The robot's battery, 3.9 kg, slides rearward on a flat tray until it meets its rear stops. It ends up too deep behind the door to be reached in comfort. Design the link that stays on the pack, locks it to the tray near the door, and serves to draw it out.

Datum: the pack's front face and the tray's surface. The pack has two M5 threads in its face, 24 mm apart, 18 mm above the tray. The lock is a captive M5 knob, 134 mm ahead of the face and midway between the threads. Its press-in retainer has an 8 mm shank, 2 mm long. The door frame begins 155 mm ahead of the face. Bumps and hard stops push or pull with 115 N. Dry space, 300 a year.

A flat strip lying on the tray and turned up against the pack does it with one bend, so this is laser-cut 5052. The retainer's shank asks for 2 mm sheet.

The strip is 44 mm wide and ends 14 mm beyond the knob, 7 mm short of the door frame, with 10 mm corner radii for the hand that pulls it. The upright leg is 28 mm high and takes the two screws.

In a hard stop the pack pushes on the strip as on a strut. Over 134 mm it would buckle at π² × 70,000 × 29.3 / 134² = 1,100 N, ten times the load. A pull bends the upright leg by 115 × 17 = 1,960 N mm, or 67 MPa, which 5052-H32 stands. The 8 mm hole is reamed after cutting, since the retainer holds by its press fit.

The model, in CadQuery:

```python
"""Battery tongue. Stays on the battery, and reaches to the door: its knob locks the pack to the tray, and draws it out.
Drawn where it sits in the robot: the pack's front face is y = 26, the tray's surface z = 194, the strip's middle x = -90; the door lies toward -y."""

import cadquery as cq

TRAY_T = 2
SILL = 186
SILL_LAP = 8
BATTERY_Y = 26
BATTERY_Z = SILL + SILL_LAP
BATTERY_KNOB_AT = (-90, -108)
TONGUE_W = 44
TONGUE_H = 28
RETAINER_D = 8
BATTERY_SCREWS = [(BATTERY_KNOB_AT[0] + x, BATTERY_Z + 18) for x in (-12, 12)]
CLEAR = {3: 3.4, 4: 4.5, 5: 5.5, 6: 6.6, 8: 9}

x, y = BATTERY_KNOB_AT[0], (BATTERY_KNOB_AT[1] - 14, BATTERY_Y)
outer_corner = (x, BATTERY_Y, BATTERY_Z)
inner_corner = (x, BATTERY_Y - TRAY_T, BATTERY_Z + TRAY_T)

tongue = (
    cq.Workplane("YZ", origin=(x, 0, 0))
    .polyline([
        (y[0], BATTERY_Z),
        (y[1], BATTERY_Z),
        (y[1], BATTERY_Z + TONGUE_H),
        (y[1] - TRAY_T, BATTERY_Z + TONGUE_H),
        (y[1] - TRAY_T, BATTERY_Z + TRAY_T),
        (y[0], BATTERY_Z + TRAY_T),
    ])
    .close()
    .extrude(TONGUE_W / 2, both=True)
    # the bend, with inside radius TRAY_T
    .edges("|X").edges(cq.selectors.NearestToPointSelector(outer_corner)).fillet(2 * TRAY_T)
    .edges("|X").edges(cq.selectors.NearestToPointSelector(inner_corner)).fillet(TRAY_T)
    .edges("|Z").edges("<Y").fillet(10)
)

screw_holes = (
    cq.Workplane("XZ", origin=(0, BATTERY_Y, 0))
    .pushPoints(BATTERY_SCREWS)
    .circle(CLEAR[5] / 2)
    .extrude(TRAY_T)
)
knob_hole = (
    cq.Workplane("XY", origin=(0, 0, BATTERY_Z))
    .pushPoints([BATTERY_KNOB_AT])
    .circle(RETAINER_D / 2)
    .extrude(TRAY_T)
)

result = tongue.cut(screw_holes).cut(knob_hole)
```
